Left half of a walking toy's gearbox; 200,000 a year, greased, indoors. Datum: crankshaft axis and the seam plane.

- Crankshaft: 3 mm, turning; its collar ends 7.35 from the seam, an eccentric starts at 9.1. Largest gear 18.6 across.
- Two still gear shafts, 1.5 × 16, 11.25 above and below; gear sleeves end 2.0 (upper) and 3.2 (lower) from the seam.
- Hip axle, 4 mm, 22.5 below; strut rod, 3 mm, 8 behind it. Torso holes round them: 7.0 and 5.9. The leg starts at 11.05 here, and at 9.3 round the eccentric.
- Motor: 20.1 × 15.1 × 25, shaft down, face 22.85 above; boss 6.1.
- Shoulder lever: turns 33 above, bore 5.6, from 13.6 outward.
- Head: rests 43.3 above.
- Right half: 4.4 posts for 2.3 mm screws, 18.1 above (7.6 ahead and behind) and 22 below (6.5 ahead).
- Loads: 49 N fore or aft on the eccentric, 69 N on the hip axle.

Every shaft but the motor's runs across the seam, so one ABS moulding that opens straight along the shafts can form all the bearings. That keeps the gear centres in one piece of steel in the mould, and needs no bushes at these speeds.

The two still shafts are pressed into 1.48 mm holes in this half, which then lies in a nest like a tray while the gears are dropped on. On a bare bench it would rock, as the shoulder's stub reaches 6.1 mm further out than the tubes. Bosses reach in to just short of each gear's sleeve and set its end play.

The crankshaft runs in a 3.1 mm hole. The hip axle carries more, so it gets a tube out to 10.9 mm, just short of the leg; its bore narrows with draft to a short parallel land at the outer end, where the load comes in. The tube also fills the torso's hole and locates the box there.

Above, the wall becomes a shroud round the motor, with a finger over its end cap, and its rim carries the head. A 5.4 mm stub on its side is the shoulder's pivot. Three wells take the screw heads.

CAD program (CadQuery, mm):

```python
"""Left gearbox half, where it sits in the toy: x runs outward from the seam, y to the back and z up from the ground, so the crankshaft's axis is at z = 92."""

import math
import cadquery as cq

CORE_DRAFT = 0.8
PIN_DRAFT = 0.55
FAR = 24  # past the skin of any half shell
CLEAR_D, BOSS_D = 2.6, 4.4
WELL_D, TUBE_D, SPIGOT, WELL_FLOOR = 4.8, 7, 1, 2.3  # a boss enters the other half's tube by SPIGOT
CRANK_Z = 92
HIP_Z = 69.5
SHOULDER_Z = 125
STRUT_Y = 8  # the strut stands behind hip and ankle
HIP, ROD = [(0, HIP_Z)], [(STRUT_Y, HIP_Z)]
NECK_Z = 135.3
CENTRES = 11.25
CROWN_Z, THIRD_Z = CRANK_Z + CENTRES, CRANK_Z - CENTRES
MOTOR_Z = CROWN_Z + 11.6
CROWN_END = 2
THIRD_END = 3.2
BOX_IN, BOX_OUT, BOX_Y, BOX_TOP, BOX_WALL = 7.6, 8.9, 11.2, 113.7, 1.25
BOX_SCREWS = [(-7.6, 110.1), (7.6, 110.1), (-6.5, 70)]
MOTOR_HOOK_X, MOTOR_HOOK_Y = 4.2, 5.6  # a finger of the gearbox reaches over the motor's end cap
SHAFT_D = 1.5
SHAFT_END = 7.4
SHAFT_BOSS_D = 3.4
CRANKSHAFT_D = 3
RUN = 0.1
AXLE_D = 4
AXLE_TUBE_D = 6.8
AXLE_BEARING_X = (4.8, 10.9)
ROD_D = 3
ROD_TUBE_D = 5.6
STUB_D = 5.4
MOTOR_D = 20.1
MOTOR_FLATS = 15.1
MOTOR_CAN = 20
MOTOR_CAP = 5
MOTOR_BOSS = 6.1


def pegs(spots, d, start, end, taper=0):
    """Round pegs or holes along x from start to end; d at the start, closing in by the taper."""
    length = abs(end - start)
    way = cq.Vector(1 if end > start else -1, 0, 0)
    solids = []
    for y, z in spots:
        foot = cq.Vector(start, y, z)
        if taper:
            tip = d / 2 - length * math.tan(math.radians(taper))
            solids.append(cq.Solid.makeCone(d / 2, tip, length, foot, way))
        else:
            solids.append(cq.Solid.makeCylinder(d / 2, length, foot, way))
    return cq.Workplane("YZ").newObject(solids)


def lead_ins(spots, d, mouth, way, size=0.3):
    """The chamfers of holes that run that way from their mouths."""
    return pegs(spots, d + 2 * size, mouth, mouth + way * size, 45)


def motor_shape(gap, bottom, top):
    """The motor's can, so much larger; its flats lean apart toward the gearbox's seam."""
    radius, flat = MOTOR_D / 2 + gap, MOTOR_FLATS / 2 + gap
    column = cq.Workplane("XY", origin=(0, 0, bottom - 1))
    flats = (
        column.polyline([
            (-14, 0.08 - flat), (0, -flat - 0.08), (14, 0.08 - flat),
            (14, flat - 0.08), (0, flat + 0.08), (-14, flat - 0.08),
        ])
        .close()
        .extrude(top - bottom + 2)
    )
    ends = (
        cq.Workplane("XZ")
        .polyline([
            (-14, bottom + 0.14), (0, bottom), (14, bottom + 0.14),
            (14, top - 0.14), (0, top), (-14, top - 0.14),
        ])
        .close()
        .extrude(14, both=True)
    )
    can = cq.Workplane("XY", origin=(0, 0, bottom - 1)).circle(radius).extrude(top - bottom + 2)
    return can.intersect(flats).intersect(ends)


def gear_room(grow, depth):
    """The gear chamber, so much larger and so deep from the seam."""
    chamber = cq.Workplane("YZ")
    for x in (0, depth):
        out = grow - x * math.tan(math.radians(CORE_DRAFT))
        wide, top, floor = BOX_Y - BOX_WALL + out, BOX_TOP - BOX_WALL + out, HIP_Z + 0.6 - out
        low = wide - 0.7
        diagonal = low * math.sqrt(0.5)
        chamber = (
            chamber.workplane(offset=x)
            .polyline([
                (-low, THIRD_Z), (-wide, CRANK_Z - 3), (-wide, top), (wide, top), (wide, CRANK_Z - 3),
                (low, THIRD_Z), (low - 1.4, floor), (0, floor), (0, THIRD_Z - low),
            ])
            .threePointArc((-diagonal, THIRD_Z - diagonal), (-low, THIRD_Z))
            .close()
        )
    return chamber.loft(ruled=True)


bearing, tube_end = AXLE_BEARING_X
crank = [(0, CRANK_Z)]
# Of the crown gear and the third gear: the place, and how far in the boss reaches.
shaft_bosses = [([(0, CROWN_Z)], CROWN_END + 0.2), ([(0, THIRD_Z)], THIRD_END + 0.15)]

# solid corners around the upper screws
y, z = BOX_SCREWS[1]
corners = cq.Workplane("YZ", origin=(-1, 0, 0))
for x in (0, 10):
    out = x * math.tan(math.radians(CORE_DRAFT))
    mitre = out * math.tan(math.radians(22.5))
    corners = (
        corners.workplane(offset=x)
        .polyline([
            (y - 1.5 - out, z - mitre), (y - mitre, z - 1.5 - out), (BOX_Y, z - 1.5 - out),
            (BOX_Y, BOX_TOP), (y - 1.5 - out, BOX_TOP),
        ])
        .close()
    )
corners = corners.loft(ruled=True).mirror("XZ", union=True)

room = (
    gear_room(0, BOX_IN)
    .cut(pegs(BOX_SCREWS, TUBE_D, -1, FAR, -CORE_DRAFT))
    .cut(corners)
    .union(pegs(HIP, AXLE_D + 0.8, 0, bearing, CORE_DRAFT))
    .cut(pegs(HIP, AXLE_TUBE_D - 0.2, bearing, BOX_OUT, -CORE_DRAFT))
    .cut(pegs(ROD, ROD_TUBE_D - 0.2, -1, BOX_OUT, -CORE_DRAFT))
)
for spot, end in shaft_bosses:
    room = room.cut(pegs(spot, SHAFT_BOSS_D, end, BOX_OUT, -PIN_DRAFT))

# the head stands on the shroud's rim until the torso is closed
hook = (
    cq.Workplane("YZ", origin=(-2, 0, 0))
    .polyline([(MOTOR_HOOK_Y, 130), (14, 130), (14, 152), (MOTOR_HOOK_Y, 152)])
    .close()
    .extrude(MOTOR_HOOK_X + 2, taper=CORE_DRAFT)
)
above = (
    cq.Workplane("XZ")
    .polyline([(-1, NECK_Z - 0.1), (14, NECK_Z - 0.26), (14, 150), (-1, 150)])
    .close()
    .extrude(12, both=True)
    .cut(hook)
)
shroud = (
    motor_shape(BOX_WALL + 0.05, BOX_TOP - 0.4, MOTOR_Z + MOTOR_CAN + MOTOR_CAP + 1.7)
    .intersect(cq.Workplane("YZ").rect(40, 400).extrude(20))
    .cut(above)
)

box = (
    gear_room(BOX_WALL, BOX_OUT)
    .union(shroud)
    .union(pegs(BOX_SCREWS[2:], TUBE_D, 0, 4, CORE_DRAFT))
    .union(pegs(HIP, AXLE_TUBE_D, 0, tube_end, PIN_DRAFT))
    .union(pegs(ROD, ROD_TUBE_D, 0, tube_end, PIN_DRAFT))
    .union(pegs([(0, SHOULDER_Z)], STUB_D, MOTOR_D / 2 + 0.5, 17, PIN_DRAFT))
    .edges(">X")
    .chamfer(0.3)
    .cut(room)
)

# For a 130 motor, 20.1 x 15.1 over all of its 25 of length.
box = box.cut(motor_shape(0.05, MOTOR_Z - 0.1, MOTOR_Z + MOTOR_CAN + MOTOR_CAP + 0.3))

# The openings on the seam: for the motor's boss, and the wires' way up its front.
boss_notch = (
    cq.Workplane("XY", origin=(0, 0, BOX_TOP - 2))
    .circle((MOTOR_BOSS + 0.1) / 2)
    .extrude(MOTOR_Z + 1 - (BOX_TOP - 2))
)
wire_notch = (
    cq.Workplane("XZ")
    .polyline([(0, NECK_Z - 7.6), (5, NECK_Z - 7.4), (5, NECK_Z), (-5, NECK_Z), (-5, NECK_Z - 7.4)])
    .close()
    .extrude(12)
)
box = box.cut(boss_notch).cut(wire_notch)

for spot, end in shaft_bosses:
    d = SHAFT_D - 0.02
    box = box.cut(pegs(spot, d, 0, SHAFT_END)).cut(lead_ins(spot, d, end, 1))

# Bores for steel axles: each narrows with draft from its mouth to a short parallel land.
for spot, d, inner, outer in (
    (crank, CRANKSHAFT_D + RUN, BOX_IN, None),
    (HIP, AXLE_D + RUN, bearing, tube_end),
    (ROD, ROD_D + RUN, 0, tube_end),
):
    land = BOX_OUT if outer else BOX_IN
    box = (
        box.cut(pegs(spot, d, land, 0, -PIN_DRAFT))
        .cut(pegs(spot, d, land, FAR))
        .cut(lead_ins(spot, d, inner, 1))
    )
    if outer:
        box = box.cut(lead_ins(spot, d, outer, -1))
box = box.cut(pegs([(0, SHOULDER_Z)], 3, 17, 12, CORE_DRAFT))

# sockets, holes and wells of the screws' tubes
box = (
    box.cut(pegs(BOX_SCREWS, BOSS_D, -1, SPIGOT))
    .cut(pegs(BOX_SCREWS, CLEAR_D, 0, WELL_FLOOR + 1))
    .cut(pegs(BOX_SCREWS, WELL_D, WELL_FLOOR, FAR, -CORE_DRAFT))
)

result = box
```
